One outer phase of a 250 A distribution board runs down this conductor from the main breaker to seven copper cross links. From the lower insulator's M6 screw, the upper insulator's is 392 mm up and the breaker's M8 terminal bolt 452 mm, all three seats being level, with the breaker's body starting 10.5 mm past the bolt; the links are held by M5 screws at 43 mm and every 54 mm above that. The next phase is centred 35 mm away, a short circuit peaks at 52.5 kA, and insulating combs, which can shift a little, steady the conductor sideways at 97, 205 and 313 mm; 2,000 are needed a year.

With all its seats level, the conductor can be a straight bar. It is sawn from drawn ETP copper, 20 x 5 mm and 480 mm long, then drilled and tapped in a jig, with no bending. The section carries 250 / 100 = 2.5 A/mm² and leaves 15 mm to the next bar.

The wide side lies in the direction of the fault force, 2×10⁻⁷ × 0.81 × 52,500² / 0.035 = 12.8 kN/m. Over the longest span, 108 mm held at its ends, wL²/12 gives 38 MPa at a tapped hole. Without the combs the 392 mm span would see about 510 MPa, and copper yields well below that. As the combs can shift, I expect up to 125 MPa, still to be tested.

Seven M5 threads use the full 5 mm of thickness, so the links need no nuts behind the bar. Holes of 7 and 9 mm give the M6 and M8 screws room for alignment. The top end stops 10 mm past the bolt, just short of the breaker.

The model, in build123d:

```python
"""Busbar L1. The origin lies on the underside, midway between the two insulators' screws and so 196 mm above the lower one; y runs up toward the breaker."""

from math import acos, sin, tan
from build123d import *

BUS_Y = 302
BUS_SPAN = 392
BAR_W, BAR_T, BAR_TAIL, BAR_HEAD = 20, 5, 18, 10
BAR_BOLT_HOLE = 9
BAR_SCREW_HOLE = 7
LINK_THREAD = 5
POLE, ROWS = 18, 20
ROW_Y = [BUS_Y + ((ROWS - 1) / 2 - k) * POLE for k in range(ROWS)]
MAIN_Y = 630
TERMINAL_Y = 72


def outline(points, plane=Plane.XY):
    """A sketch inside these corners; a third number is a corner's radius."""
    if sum(a[0] * b[1] - a[1] * b[0] for a, b in zip(points, points[1:] + points[:1])) < 0:
        points = points[::-1]
    corners, edges, ends = [Vector(*p[:2]) for p in points], [], []
    for k, (p, given) in enumerate(zip(corners, points)):
        if len(given) < 3:
            ends.append((p, p))
            continue
        u, v = (corners[k - 1] - p).normalized(), (corners[(k + 1) % len(corners)] - p).normalized()
        r, half = given[2], acos(u.dot(v)) / 2
        ends.append((p + u * (r / tan(half)), p + v * (r / tan(half))))
        edges.append(Edge.make_three_point_arc(ends[-1][0], p + (u + v).normalized() * (r / sin(half) - r), ends[-1][1]))
    edges += [Edge.make_line(a[1], b[0]) for a, b in zip(ends, ends[1:] + ends[:1]) if (a[1] - b[0]).length > 1e-6]
    face = Face(Wire(edges))
    return plane * (face if face.normal_at().Z > 0 else -face)


def oblong(x0, x1, y0, y1, plane=Plane.XY, r=0):
    return outline([(*p, r) if r else p for p in ((x0, y0), (x1, y0), (x1, y1), (x0, y1))], plane)


phase = 0

terminal = MAIN_Y - TERMINAL_Y - BUS_Y
with BuildPart() as bar:
    extrude(oblong(-BAR_W / 2, BAR_W / 2, -BUS_SPAN / 2 - BAR_TAIL, terminal + BAR_HEAD), BAR_T)
    with Locations((0, terminal)):
        Hole(BAR_BOLT_HOLE / 2)
    with GridLocations(0, BUS_SPAN, 1, 2):
        Hole(BAR_SCREW_HOLE / 2)
    with Locations(*[(0, y - BUS_Y) for y in ROW_Y[phase::3]]):
        Hole(LINK_THREAD / 2)

result = bar.part
```
